Below the body, the rear half of an articulated street washer ends in a steel bulkhead facing the joint. This cover hides it and keeps spray off; 30 are needed a year.

From the vehicle's middle and the ground: the fenders' edges are 468 to either side, the panel above starts at 558, and nothing may hang below 110. The bulkhead is 850 wide and 9.5 thick, reaches from 215 to 535 up, and has M6 threads at ±220, 232 up, and ±150, 524 up. Two welded plates 9.5 thick and 340 wide stand out of it at 298 and 490 up. Further out they carry a cross plate 150 wide and 220 high, centred 394 up. Between them the joint's tube, 89 across, stands out of the bulkhead's middle, 370 up. Cables leave through a window from 102 to 178 on one side, 318 to 464 up. The cover goes on over all this after welding, and the welds need 6 mm. It bears only its own weight, spray and grit, and warms in the sun.

A shallow tray in 4 mm ASA, vacuum formed, suits 30 a year and an outdoor life. Its plain face lies flat on the bulkhead, and its edges turn back to a depth of 36, which stiffens the sheet and covers the bulkhead's rim. At 928 wide it leaves 4 mm to each fender. The lower edge slopes from 172 up at the face to 127 at the back, which also frees it from the tool.

The openings follow what must pass through. Two slots, 352 × 21.5, clear the welded plates by 6 mm all round. One window, 265 × 232, lets the cross plate through during fitting and then leaves the tube and the cables free; a separate cable hole would leave only a thin strip between the two.

Plastic grows more than steel in the sun. The two screws on one side therefore have close 6.6 holes and locate the cover, while those on the other side have 8.5 holes and let it slide.

The model, in CadQuery:

```python
"""Waist skirt.

Places are given from the vehicle's middle, the steering axis and the ground, with y toward the joint and z up.
The finished cover is turned: its origin lies in the middle of its open back, 370 above the ground,
with y up, z toward the joint and the cables' side at -x.
"""

import math
import cadquery as cq

ROLL_Z = 370
WALL, GAP = 4, 4  # formed wall, and the seam between two shells
FLOATING_HOLE = 8.5  # for M6 under a large washer, so that a shell can grow in the sun
FLANK_X = 468
MID_X = FLANK_X - GAP
SKIRT_DEPTH = 36
SKIRT_TOP = 546
DRAFT = 0.055
CHIN_Z, CHIN_SLOPE = 172, 0.8  # the lower edge of the waist's skirt and of the fenders beside it is tucked under

WAIST_ROUND = 10
SKIRT_SCREW_SEATS = ((220, 232), (150, 524))  # beside the joint


def skirt_body(wall):
    """A shallow tray across the waist, with each facet moved in by wall and its edges round."""
    depth = SKIRT_DEPTH - wall
    inset = wall * math.hypot(1, DRAFT)
    chin_inset = wall * math.hypot(1, CHIN_SLOPE) / CHIN_SLOPE

    def flank(z):
        return MID_X - DRAFT * z - inset

    def top(z):
        return SKIRT_TOP - ROLL_Z - DRAFT * z - inset

    def chin(z):
        return CHIN_Z - ROLL_Z + (z - SKIRT_DEPTH) / CHIN_SLOPE + chin_inset

    across = (
        cq.Workplane("XZ")
        .polyline([(-flank(0), 0), (flank(0), 0), (flank(depth), depth), (-flank(depth), depth)])
        .close()
        .extrude(400, both=True)
    )
    return (
        cq.Workplane("YZ")
        .polyline([(chin(0), 0), (top(0), 0), (top(depth), depth), (chin(depth), depth)])
        .close()
        .extrude(500, both=True)
        .intersect(across)
        .edges("not <Z")
        .fillet(WAIST_ROUND - wall)
    )


T10 = 9.53
CABLE_WINDOW = (140, 391, 76, 146, 10)
WEB_ZS = (298, 490)
STOP_PLATE, WEB_ROOT = (150, WEB_ZS[1] - WEB_ZS[0] + 28), 170  # width and height; half width


def skirt_cut(x, z, w, h, r=6):
    return (
        cq.Workplane("XY")
        .center(-x, z - ROLL_Z)
        .rect(w, h)
        .extrude(300)
        .edges("|Z")
        .fillet(r)
    )


WELD_ROOM, CABLE_REACH = 6, CABLE_WINDOW[0] + CABLE_WINDOW[2] / 2
HOUSING_CUTS = [
    *(skirt_cut(0, z, 2 * (WEB_ROOT + WELD_ROOM), T10 + 2 * WELD_ROOM) for z in WEB_ZS),
    skirt_cut(
        (CABLE_REACH - STOP_PLATE[0] / 2) / 2,
        sum(WEB_ZS) / 2,
        CABLE_REACH + STOP_PLATE[0] / 2 + 2 * WELD_ROOM,
        STOP_PLATE[1] + 2 * WELD_ROOM,
    ),
]

# A vacuum-formed shell in the plane of its rim: the body less its tool, drilled and routed.
result = skirt_body(0).cut(skirt_body(WALL))

for side, d in ((-1, 6.6), (1, FLOATING_HOLE)):
    holes = (
        cq.Workplane("XY")
        .pushPoints([(side * x, z - ROLL_Z) for x, z in SKIRT_SCREW_SEATS])
        .circle(d / 2)
        .extrude(SKIRT_DEPTH + 5)
    )
    result = result.cut(holes)

for window in HOUSING_CUTS:
    result = result.cut(window)
```
